This part carries a small servo motor's output bearing and fixes the motor to its machine. Datum: mounting face and shaft axis; stations run rearward, angles start at the connector side and run counter-clockwise seen from the rear.

- Machine: 57.2 mm square face, 50 mm bore for a pilot 1.6 high, four M5 cap screws on a 47.2 square, heads at the back.
- Bearing 10 x 26 x 8, front face at station 2.7; a 13 mm shaft shoulder turns behind it.
- Clamping cover, 35.7 across, stations -1.3 to 2.7, with three M2.5 screws at radius 15 and 30, 150 and 270 degrees.
- Stator: face at 19.2, with a 52 bore 2 deep; four M2.5 screws at radius 29, from 31.6 degrees every 90, heads 5 x 2.1 below the mounting face.
- Live winding heads from station 15.1: keep 2.5 clear.
- Bearing load: 365 N radial; 1,800 N rearward at rest.
- Hosed outside. 5,000 a year.

The part is a flange, a bearing hub and a rim round a hollow for the winding. At 5,000 a year that is a die casting in A380, with 0.5 mm of stock where fits are turned.

The flange is 5.8 thick, and behind it the corners are cut back to 19 mm from the axis for the M5 heads. The bearing sits in a 26.01 bore against a lip 1.8 thick. In shear, 1,800 N over π x 26 x 1.8 is 12 MPa. The lip's 22 bore clears the turning shoulder.

The recess floor lies 0.2 behind the bearing's face, so the cover clamps the bearing and not the casting. Six ribs 2.5 thick tie hub to floor. They end at station 10.5 and the hub at 12.5, clear of the winding.

A 51.94 spigot, 1.8 high, centres the stator without touching the bottom of its bore. The tie screws' heads are sunk 2.6, so they stay under the mounting face.

The part in CadQuery (millimetres):

```python
"""Front shield."""

from math import cos, radians, sin, tan
import cadquery as cq

FRAME = 57.2
HALF = FRAME / 2
FLANGE_T, FLANGE_R, FLANGE_EDGE = 5.8, 5, 0.4
MOUNT_PITCH, MOUNT_D, MOUNT_MOUTH = 47.2, 5.2, 6.4  # four M5 bolts of the machine
PILOT_D, PILOT_H = 49.98, 1.6  # 50 0/-0.05
RELIEF_AT, RELIEF_R, RELIEF_EDGE_R = 19, 5, 3  # corner reliefs for ISO 4762 M5 heads
LEAD_IN, EDGE = 0.3, 0.2
FRONT_SHIELD_L = 19.2
STOCK, DRAFT, CORE_DRAFT, CAST_R = 0.5, 1, 2, 0.5
PITCH = {2.5: 0.45, 3: 0.5, 8: 1.25}  # ISO metric coarse
CLEARANCE = {2.5: 2.9, 3: 3.4}
TIE_R, TIE_ANGLES = 29, (31.6, 121.6, 211.6, 301.6)
TIE_SINK_D, TIE_SINK_DEPTH, TIE_SINK_MOUTH = 5.5, 2.6, 6.2
SPIGOT_D, SPIGOT_L, SPIGOT_PLAY, CAVITY_D = 52, 1.8, 0.06, 50
FRONT_BEARING = (10, 26, 8)
SEAT_PLAY = 0.01
FRONT_BEARING_Z, LIP_D, LIP_T, FRONT_HUB_D = 2.7, 22, 1.8, 31
FRONT_FLOOR, SHELF_Z, SHELF_D, FRONT_RIB_Z = 3, 5.5, 41, 10.5
FRONT_LIP_Z = FRONT_BEARING_Z + FRONT_BEARING[2]
FRONT_HUB_END = FRONT_LIP_Z + LIP_T
RIB_AT = 20
RIB_L = 11
RIB_T = 2.5
BOSS_D = 6.4
FRONT_BLEND = 0.6
RECESS_D = 36.2
COVER_T = 4
BEARING_PROUD = 0.2  # of the recess's floor, so that the cover clamps the outer ring
RECESS_Z = FRONT_BEARING_Z + BEARING_PROUD
COVER_SCREW_R, COVER_SCREW_ANGLES = 15, (30, 150, 270)
COVER_THREAD = 5.5


def polar(radius, angle):
    return radius * cos(radians(angle)), radius * sin(radians(angle))


def ring(radius, angles):
    return [polar(radius, angle) for angle in angles]


def square(pitch):
    return [(x * pitch / 2, y * pitch / 2) for x, y in ((1, 1), (-1, 1), (-1, -1), (1, -1))]


def slope(length, angle):
    return length * tan(radians(angle))


def drilled_depth(size, thread):
    """A blind tapped hole is drilled three pitches deeper than its thread."""
    return thread + 3 * PITCH[size]


def turned(points):
    """The half section of a round feature, from (radius, z) points."""
    return cq.Workplane("XZ").polyline(points).close()


def hole_tool(diameter, depth, mouth=None, core=None):
    """A blind hole from z = 0 downward, with its drill point, a 90 degree mouth, and the (diameter, depth) of a core below."""
    r, lead = diameter / 2, ((mouth or diameter) - diameter) / 2
    points = [(0, 0), (r + lead, 0), *([(r, -lead)] if lead else []), (r, -depth)]
    if core:
        r, points, depth = core[0] / 2, [*points, (core[0] / 2, -depth)], core[1]
        points.append((r, -depth))
    return turned([*points, (0, -depth - slope(r, 20))]).revolve().val()


def tapped_tool(size, thread):
    return hole_tool(size, thread, size + 2 * EDGE, (size - PITCH[size], drilled_depth(size, thread)))


def front_face(z):
    """The plane of a face that looks toward the shaft end; its Y runs down."""
    return cq.Workplane(cq.Plane(origin=(0, 0, z), xDir=(1, 0, 0), normal=(0, 0, -1)))


def seen_from_front(points):
    return [(x, -y) for x, y in points]


def stack_outline():
    return (
        cq.Sketch()
        .rect(FRAME, FRAME)
        .push(square(FRAME))
        .rect(2 * (HALF - RELIEF_AT), 2 * (HALF - RELIEF_AT), mode="s")
        .reset()
        .vertices("not (>X or <X or >Y or <Y)")
        .fillet(RELIEF_R)
        .reset()
        .vertices(">X or <X or >Y or <Y")
        .fillet(RELIEF_EDGE_R)
        .reset()
    )


def front_shield_core():
    """The room for the end windings: round the bearing's hub, between six ribs and the bosses for the cover screws."""
    rim = FRONT_SHIELD_L + SPIGOT_L
    room = turned([
        (0, rim), (0, FRONT_HUB_END), (FRONT_HUB_D / 2, FRONT_HUB_END),
        (FRONT_HUB_D / 2 + slope(FRONT_HUB_END - SHELF_Z, CORE_DRAFT), SHELF_Z), (SHELF_D / 2 - 1, SHELF_Z), (SHELF_D / 2, FRONT_FLOOR),
        (CAVITY_D / 2 - slope(rim - FRONT_FLOOR, CORE_DRAFT), FRONT_FLOOR), (CAVITY_D / 2, rim),
    ]).revolve()
    ribs = (
        cq.Workplane("XY", origin=(0, 0, FRONT_FLOOR - 1))
        .polarArray(RIB_AT, COVER_SCREW_ANGLES[0], 360, 6)
        .rect(RIB_L, RIB_T)
        .extrude(FRONT_RIB_Z - FRONT_FLOOR + 1, taper=CORE_DRAFT)
    )
    height = FRONT_HUB_END - FRONT_FLOOR
    boss = cq.Solid.makeCone(BOSS_D / 2, BOSS_D / 2 - slope(height, CORE_DRAFT), height)
    bosses = (
        cq.Workplane("XY", origin=(0, 0, FRONT_FLOOR))
        .pushPoints(ring(COVER_SCREW_R, COVER_SCREW_ANGLES))
        .eachpoint(lambda loc: boss.moved(loc), True)
    )
    return (
        room.cut(ribs)
        .cut(bosses)
        .edges()
        .filter(lambda edge: edge.Center().z < FRONT_HUB_END - STOCK)
        .fillet(FRONT_BLEND)
    )


def front_shield_casting():
    """As it leaves the die, with stock on the flange, pilot, spigot and bores."""
    recess_r, seat_r = RECESS_D / 2 - STOCK, FRONT_BEARING[1] / 2 - STOCK
    floor_z, lip_z = RECESS_Z - STOCK, FRONT_LIP_Z - STOCK
    flange = (
        front_face(FLANGE_T)
        .placeSketch(cq.Sketch().rect(FRAME, FRAME).vertices().fillet(FLANGE_R).reset())
        .extrude(FLANGE_T + STOCK, taper=DRAFT)
        .faces("<Z")
        .edges()
        .chamfer(FLANGE_EDGE + STOCK)
    )
    pilot = cq.Solid.makeCone(
        PILOT_D / 2 + STOCK, PILOT_D / 2 + STOCK + slope(PILOT_H, CORE_DRAFT), PILOT_H, cq.Vector(0, 0, -PILOT_H)
    )
    stack = (
        cq.Workplane("XY", origin=(0, 0, FLANGE_T))
        .placeSketch(stack_outline())
        .extrude(FRONT_SHIELD_L + STOCK - FLANGE_T, taper=DRAFT)
    )
    spigot = cq.Solid.makeCone(
        SPIGOT_D / 2 + STOCK + slope(SPIGOT_L, CORE_DRAFT), SPIGOT_D / 2 + STOCK, SPIGOT_L, cq.Vector(0, 0, FRONT_SHIELD_L)
    )
    bores = turned([
        (0, -PILOT_H), (recess_r, -PILOT_H), (recess_r - slope(COVER_T, CORE_DRAFT), floor_z),
        (seat_r, floor_z), (seat_r - slope(FRONT_BEARING[2], CORE_DRAFT), lip_z),
        (LIP_D / 2, lip_z), (LIP_D / 2 - slope(LIP_T + STOCK, CORE_DRAFT), FRONT_HUB_END), (0, FRONT_HUB_END),
    ]).revolve()
    # the inner corners of the recess and the seat
    bores = bores.edges(cq.selectors.RadiusNthSelector(-2) + cq.selectors.RadiusNthSelector(-4)).fillet(CAST_R)
    return flange.union(pilot).union(stack).union(spigot).cut(bores).cut(front_shield_core())


def spigot_cut(face, way):
    """What the lathe takes off round a spigot that stands on a face; way is +1 toward the rear."""
    r, tip = (SPIGOT_D - SPIGOT_PLAY) / 2, face + way * SPIGOT_L
    return turned([(FRAME, face), (r, face), (r, tip - way * LEAD_IN), (r - LEAD_IN, tip), (FRAME, tip)])


seat_r = (FRONT_BEARING[1] + SEAT_PLAY) / 2
shield = front_shield_casting().cut(spigot_cut(FRONT_SHIELD_L, 1).revolve())
# flange face and pilot
shield = shield.cut(turned([
    (FRAME, 0), (PILOT_D / 2, 0), (PILOT_D / 2, EDGE - PILOT_H), (PILOT_D / 2 - EDGE, -PILOT_H), (FRAME, -PILOT_H),
]).revolve())
# recess for the cover, and the bearing seat
shield = shield.cut(turned([
    (0, -PILOT_H), (RECESS_D / 2 + EDGE, -PILOT_H), (RECESS_D / 2, EDGE - PILOT_H), (RECESS_D / 2, RECESS_Z),
    (seat_r + LEAD_IN, RECESS_Z), (seat_r, RECESS_Z + LEAD_IN), (seat_r, FRONT_LIP_Z), (0, FRONT_LIP_Z),
]).revolve())
shield = (
    shield.copyWorkplane(front_face(0))
    .pushPoints(square(MOUNT_PITCH))
    .cskHole(MOUNT_D, MOUNT_MOUTH, 90, FLANGE_T)
    .pushPoints(seen_from_front(ring(TIE_R, TIE_ANGLES)))
    .cskHole(TIE_SINK_D, TIE_SINK_MOUTH, 90, TIE_SINK_DEPTH)
    .pushPoints(seen_from_front(ring(TIE_R, TIE_ANGLES)))
    .hole(CLEARANCE[2.5])
)
cover_tool = tapped_tool(2.5, COVER_THREAD)
shield = shield.cut(
    front_face(RECESS_Z)
    .pushPoints(seen_from_front(ring(COVER_SCREW_R, COVER_SCREW_ANGLES)))
    .eachpoint(lambda loc: cover_tool.moved(loc), True)
)

result = shield
```
